Two radio antennas stand on top of a flying camera's hood, and this piece carries them. It rests on two round spacers, 12 mm across and 13 mm high, 72 mm either side of our zero, with M5 screws through them. The long antenna goes 110 mm to the right of zero: 292 mm tall, 70 g, a 17 mm base and a thread M10 × 0.75 that reaches 10 mm below it, with a 5 mm nut. The short one goes at 146 mm: 10 g, an 11 mm base, an M6 thread 9 mm long and a 3 mm nut. All four points lie on one line. Expect rain and 1 g jolts. One per unit, 12 a year.

All the points lie on one line at one height, so a flat bar is enough: 6061 sheet, laser-cut, tumbled and anodised against rain.

Thickness comes from the antenna's thread. With 4 mm of rail, 6 mm of the 10 remain below for the 5 mm nut, and the thread's end stays 7 mm clear of the hood.

The bar is 24 mm wide, which seats the 17 mm base with 3.5 mm a side. It runs from 88 mm left of zero to 156 mm right, 10 mm past the short antenna. Holes are 5.5 mm for the feet, and 10.4 and 6.4 mm for the antennas.

A 1 g jolt on the long antenna makes 0.07 × 9.81 × 0.146 = 0.1 N m. Across the 10.4 mm hole that is about 3 MPa, so strength isn't an issue. The corners are rounded to 8 mm.

The part in CadQuery (millimetres):

```python
"""Antenna rail."""

import cadquery as cq

RAIL_X = (-88, 156)
RAIL_W = 24
RAIL_T = 4
RAIL_FEET = (-72, 72)
ANTENNA_X = 110
WHIP_X = 146
CLEARANCE = {3: 3.4, 4: 4.5, 5: 5.5, 6: 6.6, 8: 9, 10: 11, 12: 13.5}


def make_antenna_rail():
    rail = (
        cq.Workplane("XY")
        .center(sum(RAIL_X) / 2, 0)
        .rect(RAIL_X[1] - RAIL_X[0], RAIL_W)
        .extrude(RAIL_T)
        .edges("|Z")
        .fillet(8)
    )
    for x, d in ((RAIL_FEET[0], CLEARANCE[5]), (RAIL_FEET[1], CLEARANCE[5]), (ANTENNA_X, 10.4), (WHIP_X, 6.4)):
        rail = rail.cut(cq.Workplane("XY").center(x, 0).circle(d / 2).extrude(RAIL_T))
    return rail


result = make_antenna_rail()
```
